Where a tower's columns meet a lightweight deck, something must carry their load through the deck and keep the two columns in line. Four such places exist in each of six aircraft a year, so 24 pieces.

- The deck has a 4 mm foam core between two 0.2 mm skins.
- One column ends on the lower skin and another starts on the upper skin, on the same axis. Both are tubes of 10 mm outside and 8 mm bore.
- An M4 rod runs through both columns and the deck, and must slide through freely during assembly.
- The rod's clamping force is about 50 N. A hard landing adds about 50 N of compression.
- The deck must stay in place when the columns are lifted off.
- The aircraft is weight-critical and flies in dry weather.

The foam would crush under 100 N on a narrow column end, so a solid disc replaces it there. The disc is 4 mm thick, like the core, and 10.5 mm across, a little more than the column. The load passes from column to skin to disc and out the other side. On the column's chamfered end, about 17 mm², 100 N gives 6 MPa, which PA6 carries easily.

A 7.7 mm spigot on each face passes through the skin and stands 3 mm into the column's 8 mm bore. The two spigots share one axis, so the columns line up. Both tips have 0.3 mm chamfers for stacking. The 4.3 mm bore clears the rod.

Everything is round and concentric, so it is turned from rod. The disc is bonded between the skins and stays with the deck.

CAD program (FreeCAD, mm):

```python
"""Middle bush. Fills the core between two columns, and locates each by a spigot through the skin."""

import FreeCAD as App
import Part
from FreeCAD import Vector

M4_CLEAR = 4.3
LEAD_IN = 0.3
SKIN = 0.2
CORE = 4
DECK_T = CORE + 2 * SKIN
BUSH_D, SPIGOT_D, SPIGOT_L = 10.5, 7.7, 3

length = DECK_T + 2 * SPIGOT_L
bottom = CORE / 2 - length / 2
top = bottom + length

bush = Part.makeCylinder(BUSH_D / 2, CORE)
spigot = Part.makeCylinder(SPIGOT_D / 2, length, Vector(0, 0, bottom))
bush = bush.fuse(spigot).removeSplitter()

ends = [e for e in bush.Edges
        if min(abs(e.CenterOfMass.z - bottom), abs(e.CenterOfMass.z - top)) < 0.01]
bush = bush.makeChamfer(LEAD_IN, ends)

hole = Part.makeCylinder(M4_CLEAR / 2, length + 2, Vector(0, 0, bottom - 1))
result = bush.cut(hole)
Part.show(result)
```
